Design the fixed internal gear shared by both planetary stages of a robot joint, 1,500 a year. The datum is the front face of the plate behind it; distances run forward.

- Housing: aluminium, bore 44 mm, tolerance JS7. The output bearing's rear face is at 14.8 mm and must not be touched.
- First stage: three planets of 27 teeth, from 0.25 to 3.75 mm, on a 12.75 mm orbit.
- Second stage: four planets of 26 teeth, from 7.55 to 14.55 mm, on a 13 mm orbit.
- All planets have module 0.5, a pressure angle of 20 degrees and teeth thinned by 0.015 mm. Each mesh should have 0.03 mm of backlash.
- Four 2 mm dowels already stand in the housing at a radius of 22.25 mm, 90 degrees apart, from 8 to 14 mm. The gear comes in from the front.
- Peak reaction torque is 39.5 Nm, either way. The gear runs in grease.

Both orbits give the same ring: 2 × 12.75 / 0.5 + 27 = 78 teeth, and 2 × 13 / 0.5 + 26 = 78. One toothing therefore runs from end to end and can be broached in one pass. Its tips lie on 38 mm, its roots on 40.25 mm, and its tooth spaces are 0.015 mm wider than nominal.

The wall is thin, so hardening after cutting would distort it. I start from 42CrMo4 tube already tempered to 32 HRC, turn it, and broach last.

The outside is 43.98 mm, a 0.02 mm slip fit. The length of 14.55 mm stops 0.25 mm short of the bearing. Between the front seat and a 1.5 mm land at the rear, the outside drops to 43 mm to save weight.

Four 2.04 mm grooves run the full length, so the ring slides in along the dowels. They leave 1.1 mm of steel over the tooth roots. The grooves have 0.04 mm of play on the dowels, so the retaining compound in the slip fit takes the torque first. Should it let go, the dowels still hold the ring, each with 39.5 Nm / (4 × 22.25 mm) = 444 N, but the ring can then rock by about 0.04 mm.

CAD program (build123d, mm):

```python
"""Ring gear. Z points forward; the datum, the front face of the plate behind the gear, lies at z = -21.3."""

import math
from build123d import *

lead_in = 0.3
edge = 0.2
slip = 0.02
bond = 0.04
cross_w = 5
cross_z = -1.5
seat_z = cross_z - cross_w
module, pressure_angle, thinning = 0.5, 20, 0.015  # each tooth is thinned, so a mesh has 0.03 of backlash; the gears run in grease
ring_teeth = 78
washer_t = 0.2
end_float = 0.05
planet_gap = 2 * (washer_t + end_float)
gear_d, gear_z, gear_end_z = 44, seat_z - planet_gap / 2, -21.3  # the output bearing stands on the housing, clear of the ring gear
gear_waist_d, gear_waist_z, gear_land = 43, -13.5, 1.5  # behind the second stage the ring is lighter
key_d = 2
key_r = 22.25
key_angles = (0, 90, 180, 270)
ledge_z = -22.4


def polar(r, angle):
    return r * math.cos(math.radians(angle)), r * math.sin(math.radians(angle))


def around(r, angles, z=0):
    """Places on a circle, each with its X pointing outward."""
    return [Rot(0, 0, a) * Pos(r, 0, z) for a in angles]


def chamfered(line, inside=False):
    """A turned outline with its chamfers worked out; both of its ends run into end faces."""
    far = 1000 if inside else -1000
    full = [(far, line[0][1]), *line, (far, line[-1][1])]
    out = []
    for before, here, after in zip(full, full[1:], full[2:]):
        d, z = here[:2]
        if len(here) == 2:
            out.append((d, z))
            continue
        for other in (before, after):
            dr, dz = (other[0] - d) / 2, other[1] - z
            step = here[2] / math.hypot(dr, dz)
            out.append((d + 2 * dr * step, z + dz * step))
    return out


def half_section(outside, inside=None):
    """The sketch that a turned piece is revolved from."""
    back = chamfered(inside, True) if inside else [(0, outside[0][1]), (0, outside[-1][1])]
    points = [(d / 2, z) for d, z in chamfered(outside) + back[::-1]]
    return Plane.XZ * Face(Wire.make_polygon(points))


def sleeve(d, z, length, chamfer=0):
    """The outline of a plain cylinder or bore from z to the rear."""
    return [(d, z, chamfer), (d, z - length, chamfer)] if chamfer else [(d, z), (d, z - length)]


def base_d(teeth):
    return module * teeth * math.cos(math.radians(pressure_angle))


def flank(teeth, d, thin):
    """Half the angle that an involute tooth spans at diameter d."""
    involute = lambda a: math.tan(a) - a
    half = (math.pi * module / 2 - thin) / (module * teeth) + involute(math.radians(pressure_angle))
    return math.degrees(half - involute(math.acos(min(base_d(teeth) / d, 1))))


def toothed(teeth, inner_d, outer_d, thin):
    """The outline of a spur gear between two diameters, one tooth on +X."""
    edges, step = [], 360 / teeth
    start_d = max(inner_d, base_d(teeth))  # under the base circle lies the rounded root
    ds = (start_d, 0.6 * start_d + 0.4 * outer_d, outer_d)
    side = lambda k, way, d: polar(d / 2, k * step + way * flank(teeth, d, thin))
    for k in range(teeth):
        edges += [Edge.make_three_point_arc(*[side(k, way, d) for d in ds]) for way in (-1, 1)]
        edges += [Edge.make_three_point_arc(side(k, -1, outer_d), polar(outer_d / 2, k * step), side(k, 1, outer_d)),
                  Edge.make_three_point_arc(side(k, 1, start_d), polar(inner_d / 2, (k + 0.5) * step), side(k + 1, -1, start_d))]
    return Face(Wire(edges))


ring_tip_d, ring_root_d = module * (ring_teeth - 2), module * (ring_teeth + 2.5)
gear_outside = [(gear_d - slip, gear_z, edge), (gear_d - slip, gear_waist_z), (gear_waist_d, gear_waist_z), (gear_waist_d, gear_end_z + gear_land),
                (gear_d - slip, gear_end_z + gear_land), (gear_d - slip, gear_end_z, lead_in)]
gear_inside = sleeve(ring_tip_d, gear_z, gear_z - gear_end_z, edge)

with BuildPart() as ring:
    revolve(half_section(gear_outside, gear_inside), Axis.Z)
    extrude(toothed(ring_teeth, ring_tip_d - 0.1, ring_root_d, -thinning), amount=ledge_z, dir=(0, 0, 1), mode=Mode.SUBTRACT)
    with Locations(around(key_r, key_angles, seat_z)):  # grooves from end to end: the ring slides in along its dowels
        Hole((key_d + bond) / 2)

result = ring.part
```
